The battery bay of our lifter is open at one end and needs a removable cover that also keeps the battery from sliding out. Owners change the battery themselves.

Measure x outward from the end of the housing and z down from its top. The side walls are 126 apart over their outsides, with an M5 nut inside each at x -8, z 35. The battery weighs 1.8 kg, ends at x 0.5 and reaches from z 43 to 144. A sponge pad 44 x 40 and 6 mm thick, centred at z 67, goes between battery and cover and wants about a quarter of squeeze. On the rear wall a switch with a 25 mm head sits at x -29, z 46, and must stay free. Expect rain, splashes and knocks. 150 a year.

The sponge sets the depth. Squeezed from 6 to 4.6 mm, it puts the cover's inner face at x 5.1. With 1.9 mm DC01 sheet the outside is then at x 7.

Two ears fold back over the side walls with 0.5 mm of play each, which makes the cover 130.8 wide. They are 22 mm deep and end at x -15, so 1.5 mm remains to the switch's head. One M5 bolt through each ear holds the cover, and two bolts are all an owner undoes to reach the battery.

The face runs from z 9 to 126. The ears are only 85 high. Below them the face goes on as a flat apron, 123 wide, which needs no further bend. A knock of 3 g pushes the battery against the cover with 53 N, and a soft sponge at this squeeze adds up to 35 kPa, or 62 N. That is little for two M5 in shear, but both bolts lie on one axis, 32 mm above the sponge's middle, so up to 3.7 N·m try to swing the cover open. At first only friction resists. Tightened to 5 N·m, each bolt clamps with about 5 kN, and with a friction of 0.15 at a radius of 4 mm the two hold 6 N·m. If they slip, the cover tips by about 10°, until the top of its face, 26 mm above the bolts, meets the ends of the side walls. That still keeps the battery in, but the apron's lower edge then stands 15 mm further out and lets in rain. The owner must therefore tighten them to 5 N·m. The cover is laser-cut, folded twice and zinc-plated, with the ears' corners rounded to R5.

The part in CadQuery (millimetres):

```python
"""End cover. Origin in the middle of its outer face's lower edge, X outward, Z up.

COVER_X, COVER_BOLT and the heights are places in the whole lifter, where the housing ends at x = 203 and its top lies at z = 272.
"""

import cadquery as cq

THIN, THIN_R = 1.9, 2
FOLD_GAP = 0.5  # play against a folded wall, at each side
M5_CLEAR = 5.5
WIDTH = 126
COVER_X, COVER_TOP, COVER_BOTTOM, COVER_EAR_BOTTOM, COVER_EAR = 210, 263, 146, 178, 22
COVER_BOLT = (195, 237)
COVER_W = WIDTH + 2 * (FOLD_GAP + THIN)


def channel(width, height, thickness, radius, length):
    """A sheet folded to a U: the web's outside lies on x = 0, the legs point along -X, the folds run up from z = 0."""
    outside = (
        cq.Workplane("XY")
        .box(height, width, length, centered=(False, True, False))
        .translate((-height, 0, 0))
        .edges("|Z and >X")
        .fillet(radius + thickness)
    )
    inside = (
        cq.Workplane("XY")
        .box(height - thickness, width - 2 * thickness, length, centered=(False, True, False))
        .translate((-height, 0, 0))
        .edges("|Z and >X")
        .fillet(radius)
    )
    return outside.cut(inside)


ear_z, height = COVER_EAR_BOTTOM - COVER_BOTTOM, COVER_TOP - COVER_BOTTOM

cover = (
    channel(COVER_W, COVER_EAR, THIN, THIN_R, height - ear_z)
    .translate((0, 0, ear_z))
    .edges("|Y and <X")
    .fillet(5)
)

apron = (
    cq.Workplane("YZ")
    .center(0, ear_z / 2)
    .rect(COVER_W - 2 * (THIN + THIN_R), ear_z)
    .extrude(-THIN)
    .edges("|X and <Z")
    .fillet(2)
)

bolt_holes = (
    cq.Workplane("XZ")
    .center(COVER_BOLT[0] - COVER_X, COVER_BOLT[1] - COVER_BOTTOM)
    .circle(M5_CLEAR / 2)
    .extrude(WIDTH, both=True)
)

result = cover.union(apron).cut(bolt_holes)
```
